This is the upper left member of the hoop that ties a robot's front posts to its mast. Take the rail's front node as datum, with z running back along the rail.

At z = 0 it meets a knee of 50 mm square tube that comes up from below at 45 degrees. At z = 870 it meets a stub of the same tube that runs off at 90 degrees, level, toward the robot's middle, and ends on the mast's side after 95 mm. A 2 mm aluminium side wall is welded along the rail's inner face. All neighbours are weldable aluminium.

The boom's weight pulls on the rail with about 300 N. With the hood open, someone may lean on its middle with 1 kN. It lives outdoors in rain and sun, beside the hood and not under it, and is coated with the frame after welding. Thirty a year.

The neighbours set the outside at 50 mm square, which leaves the wall and the way of turning the corners. The two corners turn in planes at right angles, so I saw a straight piece and mitre it: 22.5 degrees at the knee and 45 degrees at the stub. Each cut halves its corner, so the sections match all round for the weld.

The tube is 6061-T6 with a 3 mm wall. A person leaning on the middle of a simply held rail gives 1,000 × 0.87 / 4 = 218 N m. Over 8.0 cm³ that is 27 MPa, far below the 110 MPa or so that metal beside a weld stands. The boom's 300 N adds 0.5 MPa of plain pull. It comes in through the stub, 95 mm to one side, so it also bends the rail with up to 28.5 N m, or about 3.5 MPa. All together that is 31 MPa at most. The flat inner face takes the side wall without a bracket.

The model, in build123d:

```python
"""Left hoop rail. Z runs back along it from the front node, X points to the robot's left and Y down."""

import math
from functools import cache
from build123d import *

HOOP_D, HOOP_WALL, HOOP_R, HOOP_X, HOOP_W, HOOP_V, HOOP_KNEE = 50, 3, 4, 241, 583, 892, 22  # square tube
MAST_X = 146
X, Y, Z = Vector(1, 0, 0), Vector(0, 1, 0), Vector(0, 0, 1)


def level(z):
    return Plane.XY.offset(z)


def pipe(d, wall, length, start=None, end=None, corner=None):
    """A tube along Z from 0, square if it has a corner radius. start and end: the way that the neighbouring tube runs, if that end is mitred."""
    with BuildPart() as tube:
        with BuildSketch(level(-d * bool(start))):
            for inset, mode in ((0, Mode.ADD), (wall, Mode.SUBTRACT)):
                if corner:
                    RectangleRounded(d - 2 * inset, d - 2 * inset, corner - inset, mode=mode)
                else:
                    Circle(d / 2 - inset, mode=mode)
        extrude(amount=length + d * (bool(start) + bool(end)))
        if start:
            split(bisect_by=Plane((0, 0, 0), z_dir=Z + start), keep=Keep.TOP)
        if end:
            split(bisect_by=Plane((0, 0, length), z_dir=Z + end), keep=Keep.BOTTOM)
    return tube.part


KNEE_IN, KNEE_OUT = (Z - Y).normalized(), (Z + Y).normalized()
HOOP_CUTS = {  # length, then the neighbours at start and end
    "post": (HOOP_W - HOOP_KNEE, None, KNEE_OUT),
    "knee": (HOOP_KNEE * math.sqrt(2), KNEE_IN, KNEE_OUT),
    "rail": (HOOP_V - HOOP_KNEE, KNEE_IN, -X),
    "stub": (HOOP_X - MAST_X, None, X),
}


def hoop_tube(which):
    return pipe(HOOP_D, HOOP_WALL, *HOOP_CUTS[which], HOOP_R)


@cache
def make_left_hoop_rail():
    return hoop_tube("rail")


result = make_left_hoop_rail()
```
